Each end of a steel carriage needs a cap, 4,000 a year, that turns 3.175 mm balls out of four loaded rows into four return holes. From the screw's axis, in the carriage's end face, the rows lie at y ±21.8, z 0 and -6, and the holes at y ±15.7, z -3.5 and -9.4. Separate half-spools, 4.8 long on 2 mm trunnions, form the inner walls of the turns. The carriage has M2.5 threads at y ±12.7, z 1.5, and 2.5 mm holes, 3 deep, at y ±8, z -9. A 10 mm screw passes through, in a rail's channel 44 wide with its floor at z -14. The rail's tracks, of R1.65, follow the rows, and between the two in each wall a groove 5.6 high reaches out to y ±24.6. Grease comes in at y -7, z 6, through a barbed 2.9 mm shank that reaches 6 in from the seal's outer face, and must reach screw and turns. Steel strips 0.46 thick, inner face at y ±23.55, z -3, run past the cap and are held on its outer face under a seal 1.52 thick. Along each side of the carriage's top a rubber side seal runs on over the cap; its foot lies in a slot from y ±18.7 to ±20.3, z 4.8 to 6, and hooks under a ledge on the cap.

Everything the balls touch is sunk into the face that meets the carriage: four half-round turns, the seats for the spools and the grease grooves. A two-plate mould then pulls straight off, and acetal gives the balls a slippery, quiet wall.

The turns reach 5.3 deep, so the cap is 7 thick and keeps 1.7 behind the lower ones, and 1.1 behind the upper ones, where the strips' seats lie. Small lips of R1.4 reach into the rail's tracks and lift the balls out of them. Two pegs of 2.35 place the cap on the carriage, so that the turns meet their holes.

Grooves of 0.7 x 1.2 lead from the grease hole to each turn and to the screw. The branch to the screw takes a detour, about as long as the others, so that it doesn't take all the grease.

The outer face is cored 4.5 deep to even out the walls. On each side a rest with a key places the steel strip, and a shallow seat takes its tab. One mould serves both ends.

The part in CadQuery (millimetres):

```python
"""End cap. Origin: on the axis, in the face that meets the block; Z points outward, and X and Y are the brief's y and z, seen from outside.
The block is the carriage, the turn guides are the half-spools, and the ball retainers are the steel strips."""

import math
import cadquery as cq

EDGE = 0.5  # radius at the corners of the coring
CLEAR = {2: 2.2, 2.5: 2.7, 3: 3.4, 5: 5.5}  # clearance holes
DRAFT = 0.6  # on moulded walls, degrees
RAIL_H = 30
ROW_Y, ROW_Z = 21.8, (0, -6)  # ball centres
MID_Z = sum(ROW_Z) / 2
RELIEF_Y = 24.6
TURN_R, TURN_LEAN, WAY_D = 3.5, 30, 3.6  # the turns lean down, so that the return holes pass under the load's M5 threads in the carriage's top
TURN_LIFT = (0, 0.15)  # square to their lean: the lower turns stand off, so that their balls pass over the edge of the rail's track
TURN_Y, TURN_Z = TURN_R * math.cos(math.radians(TURN_LEAN)), TURN_R * math.sin(math.radians(TURN_LEAN))
TURN_CENTRES = [(ROW_Y - TURN_Y - lift * TURN_Z / TURN_R, z - TURN_Z + lift * TURN_Y / TURN_R) for z, lift in zip(ROW_Z, TURN_LIFT)]
TIP = 0.3  # chamfer at the pegs' ends; the grease hole is also this much wider all round than the nipple's bore
BLOCK_TOP_W = 37.4
BLOCK_W, BLOCK_BOTTOM, BLOCK_CORNER = 43.2, -13, 0.5
DECK_Z = 8.5
LEDGE_Z, SLOT_W, SLOT_Z = 7, 1.6, 4.8  # ledge and slot of a side seal
CAP_T = 7
CAP_BORE, LIP_R = 11.2, 1.4  # the lips lift the balls off the rail
CAP_SCREWS = [(-12.7, 1.5), (12.7, 1.5)]
PEGS = [(-8, -9), (8, -9)]
PEG_D = 2.35
PEG_L = 2.5
CORING_H, CAP_WALL = 4.5, 1.5
NIPPLE_AT = (-7, 6)
SHANK_D = 2.9
SHANK_L = 6
NIPPLE_BORE = 1.2
GREASE_W, GREASE_H, GREASE_Y, GREASE_Z = 0.7, 1.2, 16.5, 7.25  # grooves from the nipple over the bore to the turns
BRANCH_Y = 7.5  # the branch to the screw is about as long as those, so that it doesn't take all the grease
TRUNNION_R = 1
GUIDE_L = 4.8
SEAT_PLAY = 0.1
SEAL_T = 1.52
WEB_W = 0.9
FOOT_Z = 6
STRIP_Y = 23.55
STRIP_W = 4.8
STRIP_T = 0.46
EYE_R = 2.4
REST_W = 3.6
REST_L = 5.5
KEY_W = 1.2
KEY_L = 3
TAB_SEAT, TAB_SQUEEZE = 0.6, 0.04  # the strips' tabs have room in their seats, and are clamped on a land round each M2.5 screw


def mirrored(half):
    """A closed outline from its right half."""
    return half + [(-y, z) for y, z in reversed(half)] + half[:1]


def both_sides(points):
    return [(side * y, z) for side in (-1, 1) for y, z in points]


def turn_places():
    """The four turns on a cap's inner face: origin in the middle of the turn, X toward the loaded row, Z into the cap."""
    return [cq.Location((side * y, z, 0), (0, 0, 90 - side * (90 - TURN_LEAN))) for side in (-1, 1) for y, z in TURN_CENTRES]


def block_flank(hooked=False):
    """The right half of the outline that block and end caps share, from the bottom up to the side seal's slot."""
    side, top = BLOCK_W / 2, BLOCK_TOP_W / 2
    ledge = [(top + WEB_W, LEDGE_Z), (top + WEB_W, FOOT_Z), (top + SLOT_W, FOOT_Z)] if hooked else [(top + SLOT_W, LEDGE_Z)]
    return [(side - BLOCK_CORNER, BLOCK_BOTTOM), (side, BLOCK_BOTTOM + BLOCK_CORNER), (side, LEDGE_Z), *ledge, (top + SLOT_W, SLOT_Z), (top, SLOT_Z)]


def cap_body():
    """An end cap as its outer mould half shapes it: outline, coring, holes, and the rests and seats of the ball retainers."""
    top, room = BLOCK_TOP_W / 2, ROW_Y - 2 * TURN_Y - WAY_D / 2 - CAP_WALL
    outline = (
        cq.Sketch()
        .polygon(mirrored(block_flank(hooked=True) + [(top, DECK_Z)]))
        .push(both_sides([(ROW_Y, z) for z in ROW_Z]))
        .circle(LIP_R)
        .reset()
        .clean()
    )
    rests = (
        cq.Workplane("XY")
        .pushPoints(both_sides([(STRIP_Y - REST_W / 2, MID_Z)]))
        .rect(REST_W, REST_W)
        .extrude(REST_L, taper=DRAFT)
    )
    keys = (
        cq.Workplane("XY")
        .pushPoints(both_sides([(STRIP_Y, MID_Z)]))
        .rect(2 * STRIP_T, KEY_W)
        .extrude(KEY_L)
    )
    cap = cq.Workplane("XY").placeSketch(outline).extrude(CAP_T, taper=DRAFT).union(rests).union(keys)

    coring = (
        cq.Sketch()
        .polygon(mirrored([(room, BLOCK_BOTTOM + CAP_WALL), (room, CAP_SCREWS[1][1] + CAP_WALL)]))
        .circle(CAP_BORE / 2 + CAP_WALL, mode="s")
        .push(CAP_SCREWS)
        .circle(CLEAR[2.5] / 2 + CAP_WALL, mode="s")
        .reset()
        .clean()
        .vertices()
        .fillet(EDGE)
        .reset()
    )
    outside = cq.Workplane("XY", origin=(0, 0, CAP_T))
    cap = cap.copyWorkplane(outside).placeSketch(coring).cutBlind(-CORING_H, taper=DRAFT)
    for y0, y1 in ((-top + CAP_WALL, NIPPLE_AT[0] - 2 * CAP_WALL), (CAP_BORE / 2, top - CAP_WALL)):
        cap = (
            cap.pushPoints([((y0 + y1) / 2, NIPPLE_AT[1])])
            .slot2D(y1 - y0, 2 * (DECK_Z - CAP_WALL - NIPPLE_AT[1]))
            .cutBlind(-CORING_H, taper=DRAFT)
        )
    cap = (
        cap.cut(cq.Solid.makeCone(CAP_BORE / 2, CAP_BORE / 2 + CAP_T * math.tan(math.radians(DRAFT)), CAP_T))
        .pushPoints(CAP_SCREWS)
        .hole(CLEAR[2.5])
        .pushPoints([NIPPLE_AT])
        .cboreHole(NIPPLE_BORE + 2 * TIP, SHANK_D, SHANK_L - SEAL_T)
    )

    (y, z), r, low = CAP_SCREWS[1], EYE_R + 2 * SEAT_PLAY, MID_Z - STRIP_W / 2 - 3 * SEAT_PLAY
    lands = (
        cq.Workplane("XY", origin=(0, 0, CAP_T - TAB_SEAT))
        .rect(2 * (y + r), RAIL_H)
        .extrude(TAB_SEAT + TAB_SQUEEZE - STRIP_T)
    )
    seats = (
        cq.Workplane("XY", origin=(0, 0, CAP_T))
        .polyline([(y, z + r), (RELIEF_Y, z + r), (RELIEF_Y, low), (y + 5, low), (y + 0.8, z - r), (y, z - r)])
        .threePointArc((y - r, z), (y, z + r))
        .close()
        .extrude(-TAB_SEAT)
        .mirror("YZ", union=True)
        .cut(lands)
    )
    return cap.cut(seats)


def cap_ways():
    """What the inner mould half sinks into an end cap: the turns, the seats of the turn guides and the grease grooves."""
    r, seat = WAY_D / 2, GUIDE_L / 2 + SEAT_PLAY
    bowl = (
        cq.Workplane("XY")
        .polyline([
            (TURN_R, r),
            (TRUNNION_R + SEAT_PLAY, r + SEAT_PLAY),
            (TRUNNION_R + SEAT_PLAY, seat),
            (0, seat),
            (0, -seat),
            (TRUNNION_R + SEAT_PLAY, -seat),
            (TRUNNION_R + SEAT_PLAY, -r - SEAT_PLAY),
            (TURN_R, -r),
        ])
        .threePointArc((TURN_R + r, 0), (TURN_R, r))
        .close()
        .revolve(180, (0, 0, 0), (0, -1, 0))
    )
    ways = cq.Workplane("XY", origin=(0, GREASE_Z, 0)).box(2 * GREASE_Y + GREASE_W, GREASE_W, GREASE_H, centered=(True, True, False))
    for y, z in (NIPPLE_AT, (BRANCH_Y, 0), *both_sides([(GREASE_Y, ROW_Z[1] - 2 * TURN_Z)])):
        ways = ways.union(cq.Workplane("XY", origin=(y, z, 0)).box(GREASE_W, GREASE_Z - z, GREASE_H, centered=(True, False, False)))
    ways = ways.union(cq.Workplane("XY").box(BRANCH_Y + GREASE_W / 2, GREASE_W, GREASE_H, centered=(False, True, False)))
    for place in turn_places():
        ways = ways.union(cq.Workplane(obj=bowl.val().moved(place)))
    return ways


def cap_pegs():
    return cq.Workplane("XY").pushPoints(PEGS).circle(PEG_D / 2).extrude(-PEG_L).faces("<Z").edges().chamfer(TIP)


result = cap_body().cut(cap_ways()).union(cap_pegs())
```
